- On a robot's forearm, a corrugated conduit slides in and out through a fixed collar while the wrist pulls it to and fro. This part lines the collar.
- Datum: the collar's centre.
- The collar is aluminium, 56 long, with a spherical seat of 116 diameter. It splits along the conduit's axis, so the part can be laid in.
- The conduit is 84 across and travels 250. It leaves the collar at up to 8° in any direction, and the part must follow it.
- Springs pull the conduit with up to 240 N.
- No grease: it would gather weld dust.
- The part must not come out of the closed collar.
- 1,200 a year.

The part has two motions: the conduit slides through it, and it swivels in the collar. A rubber lining would grip the ridges. Acetal slides dry on both the conduit and the aluminium, and turns cleanly from tube, one half from each end. A mould would be a large outlay for 1,200 a year.

Outside it is a ball of 115.6, so it has 0.4 of play in the 116 seat. The seat's mouth is only about 102 across, and the ball cannot leave while the collar is shut. The sleeve is 56 long, flush with the collar when straight.

The bore is 88 at its middle, 4 mm over the conduit, and widens to 96 at both ends. That is 4 mm in 28, or 8°, so a bending conduit meets a slope and not an edge. The wall is almost 14 mm in the middle and 2.6 at the ends. More flare would leave the ends too thin.

The model, in FreeCAD:

```python
"""Guide sleeve. The ball in the fixed collar, which the conduit slides through."""

import FreeCAD as App
import Part
from FreeCAD import Vector

CONDUIT_D = 84  # corrugated conduit of nominal bore 70
COLLAR_BORE = 116
COLLAR_WIDTH = 56
GUIDE_BALL = COLLAR_BORE - 0.4
GUIDE_SLEEVE = GUIDE_BALL, COLLAR_WIDTH, CONDUIT_D / 2 + 2, 4  # diameter, length, radius of bore, flare


def make_conduit_ring(d, length, bore=CONDUIT_D / 2 - 1, flare=1.5):
    """A barrel round the conduit, which runs along Z. Its bore is narrowest in the middle."""
    slab = Part.makeCylinder(d, length, Vector(0, 0, -length / 2))
    barrel = Part.makeSphere(d / 2).common(slab)
    for z in (-1, 1):
        barrel = barrel.cut(Part.makeCone(bore, bore + flare, length / 2, Vector(0, 0, 0), Vector(0, 0, z)))
    return barrel


result = make_conduit_ring(*GUIDE_SLEEVE)
Part.show(result)
```
